To power a breaker's trip electronics, a small 50 Hz transformer surrounds each 1600 A bar; its core is a U, so that two wound spools can be slid onto the legs, and the open end then needs a piece that closes the magnetic circuit. The legs are 3.5 mm wide and 2.8 mm thick, with their middles 30.2 mm apart, and end flush with each other; from these ends it is 4.4 mm to the wall of the housing, in which everything is afterwards cast in resin. It carries no mechanical load, and 30,000 are needed a year.

All the flux of one leg has to cross to the other through this piece. I give it the legs' own section, 3.5 × 2.8 = 9.8 mm², so that it doesn't saturate before they do, and using more would only take room from the resin.

Its length is 30.2 + 3.5 = 33.7 mm, which covers both leg ends completely. It butts against them and leaves 0.9 mm to the housing's wall. A plain bar is enough, since the resin holds it once it has set, and nothing loads it. Until then it would be loose: there are 3.4 mm of free room below it, more than the legs' thickness, so it could drop clear of them and leave the magnetic circuit open. Before the transformer goes into the housing, the yoke is therefore pressed against the leg ends and fixed with a drop of fast-setting glue over the outside of each joint.

It is a stack of eight stamped sheets of nickel-iron, 0.35 mm each, which together make the 2.8 mm. Thin sheets keep eddy currents small at 50 Hz, and nickel-iron magnetises easily, so the transformer already delivers at a low bar current. The sheets are interlocked in the die, so the yoke is handled as one piece.

CAD program (OpenSCAD, mm):

```openscad
// Sensor yoke.

$fn = 96;

ring_size = [46.6, 30.2];
yoke_w = 3.5;
yoke_t = 2.8;  // eight sheets of 0.35

cube([yoke_w, ring_size[1] + yoke_w, yoke_t], center = true);
```
